Please design the body of a needle valve for HF, HCl, sulphuric acid and pure water, 10 bar at 20 °C, 3 bar at 130 °C. Nothing metallic, filled or pigmented may be wetted. It passes 4 l/min at 0.7 bar. Heights run from the port axis, lengths from the stem's, in mm.

- Two in-line 6.35 tubes, bottoming at 11; ferrules in 20° half-angle mouths, 9.6 wide at 24.5; 1/2-20 nuts, stopping at 14.9.
- Shut stem: 11° half-angle plug, 7.2 wide at 0, tip at −4.5; 14.29 × 2.54 Acme thread from 8.3; 14.3 collar from 24.4. It lifts 7.62 and may sink 2.5.
- Stop and packing, 17 wide, from 35; their nut on a 22 × 1.25 neck thread, ending at 43.5.
- Plate, 5 thick, on 15.9, under another nut: 22.2 hole, 4.9 slot 29.6 long along the ports. It takes 1.2 N m.

3,000 a year.

The acids and 130 °C call for a fluoropolymer. PTFE can't be injection moulded, so at 3,000 a year the body is moulded in natural PFA, with side cores for the ports.

The passage is 4 mm, straight through: 66,700 / 12.6 = 5.3 m/s, a velocity head of 0.14 bar. The 0.7 bar allowed is five of those.

PFA creeps, so the seat runs on to 7 mm below the axis and the stem's thread from 5.8 to 21.9 above it. Plug tip, thread and collar then each have 2.5 mm to follow the seat down.

At the packing the neck is about 1.7 mm thick under its thread, and 10 bar gives 1.0 × 8.5 / 1.7 = 5 MPa.

Two 4.8 mm lugs key the body in the plate's slot. They stand 4.5 mm high, 0.5 less than the plate, so the nut clamps the plate and not the lugs. A hexagon on each port stops its tube nut.

The part in CadQuery (millimetres):

```python
"""Valve body."""

import cadquery as cq
from math import cos, pi, radians, sin, sqrt, tan

AXIS_Z = 11.2
SHOULDER, FLANGE_D, FLANGE_T = 15.9, 27, 2.6
BOWL_D, BOWL_TOP_D, BOWL_R = 14, 20, 6.5
NECK_D = 22
NECK_TOP = 43.5
LUG_W, LUG_H, NECK_RELIEF_D, NECK_RELIEF_H = 4.8, 4.5, 20.2, 3.5
ORIFICE, SEAT_D, SEAT_ANGLE, SEAT_TOP, BORE_DRAFT = 4, 7.2, 11, 5, 0.6
LEAD_D, LEAD, TURNS = 14.29, 2.54, 3  # 9/16-10 Acme
OVERTRAVEL = 2.5  # room under tip, thread and collar, into which the plug follows a seat that creeps or wears
GUIDE_D, LEDGE, GLAND_D = 14.6, 35, 17
STEM_TIP = -4.5
COLLAR_H = 3
LIFT = TURNS * LEAD
COLLAR_Z = LEDGE - LIFT - COLLAR_H
SEAT_FLOOR, LEAD_FLOOR, LEAD_TOP = STEM_TIP - OVERTRAVEL, SEAT_TOP + 0.8, COLLAR_Z - OVERTRAVEL
SOCKET_D = 6.45
SOCKET_END = 11
PORT_D = 12.7
PORT_END = 24.5
SHANK_D, HEX_AF, HEX_AT, HEX_T = 11.5, 16.5, 12.3, 2.6
MOUTH_D = 9.6
MOUTH_L = 3.4
MOUTH_ANGLE = 20


def polar(r, angle):
    return r * cos(radians(angle)), r * sin(radians(angle))


def widened(d, length, angle):
    """The diameter of a cone of that half angle, length further on."""
    return d + 2 * length * tan(radians(angle))


def revolved(*outline):
    """A round body from its outline of (diameter, z)."""
    return cq.Workplane("XZ").polyline([(d / 2, z) for d, z in outline]).close().revolve(360, (0, 0, 0), (0, 1, 0))


def gland_d(z):
    return widened(GLAND_D, z - LEDGE, BORE_DRAFT)


def neck_bore():
    """Seat, stem thread, collar guide, and the gland that holds stop, packing and the follower's nose."""
    seat = [(widened(SEAT_D, z, SEAT_ANGLE), z) for z in (SEAT_FLOOR, SEAT_TOP)]
    return revolved((0, SEAT_FLOOR), *seat, (LEAD_D, LEAD_FLOOR), (LEAD_D, LEAD_TOP), (GUIDE_D, LEAD_TOP), (widened(GUIDE_D, LEDGE - LEAD_TOP, BORE_DRAFT), LEDGE),
                    (GLAND_D, LEDGE), (gland_d(NECK_TOP - 0.5), NECK_TOP - 0.5), (GLAND_D + 0.6, NECK_TOP), (0, NECK_TOP))


def port_bore():
    """Orifice, tube socket and the ferrule's cone, along Z."""
    return revolved((0, 0), (ORIFICE, 0), (widened(ORIFICE, SOCKET_END, BORE_DRAFT), SOCKET_END), (SOCKET_D, SOCKET_END),
                    (widened(SOCKET_D, PORT_END - MOUTH_L - SOCKET_END, BORE_DRAFT), PORT_END - MOUTH_L - 0.6),
                    (widened(MOUTH_D, -MOUTH_L, MOUTH_ANGLE), PORT_END - MOUTH_L), (MOUTH_D, PORT_END), (0, PORT_END))


def port():
    over = HEX_AF / cos(pi / 6) + 0.2
    collar = revolved((0, HEX_AT - 0.3), (over, HEX_AT), (over, HEX_AT + HEX_T - 0.3), (0, HEX_AT + HEX_T))
    # the flats along the mould's draw are ridged by 1 degree
    ridge = HEX_AF / 2 * (1 + tan(pi / 6) * tan(radians(1)))
    corners = [polar(ridge if a % 180 == 0 else HEX_AF / sqrt(3), a) for a in (0, 30, 90, 150, 180, 210, 270, 330)]
    hexagon = cq.Workplane("XY").polyline(corners).close().extrude(PORT_END)
    shank = revolved((0, 0), (SHANK_D, 0), (SHANK_D, HEX_AT + 1), (PORT_D, HEX_AT + 1), (PORT_D, PORT_END - 0.7), (PORT_D - 1.4, PORT_END), (0, PORT_END))
    return collar.intersect(hexagon).union(shank)


under = SHOULDER - FLANGE_T
body = revolved((0, -AXIS_Z), (BOWL_D, -AXIS_Z), (BOWL_TOP_D, under - 0.4), (FLANGE_D, under), (FLANGE_D, SHOULDER - 0.04), (NECK_RELIEF_D, SHOULDER),
                (NECK_RELIEF_D, SHOULDER + NECK_RELIEF_H), (NECK_D, SHOULDER + NECK_RELIEF_H + 0.3), (NECK_D, NECK_TOP - 0.8), (NECK_D - 1.6, NECK_TOP), (0, NECK_TOP))
body = body.edges("<Z").fillet(BOWL_R)
# two lugs key the body to the plate
lugs = cq.Workplane("XY", origin=(0, 0, SHOULDER - 1)).box(FLANGE_D - 0.6, LUG_W, LUG_H + 1, centered=(True, True, False))
body = body.union(lugs)
for angle in (90, -90):
    body = body.union(port().rotate((0, 0, 0), (0, 1, 0), angle))
for angle in (90, -90):
    body = body.cut(port_bore().rotate((0, 0, 0), (0, 1, 0), angle))

result = body.cut(neck_bore())
```
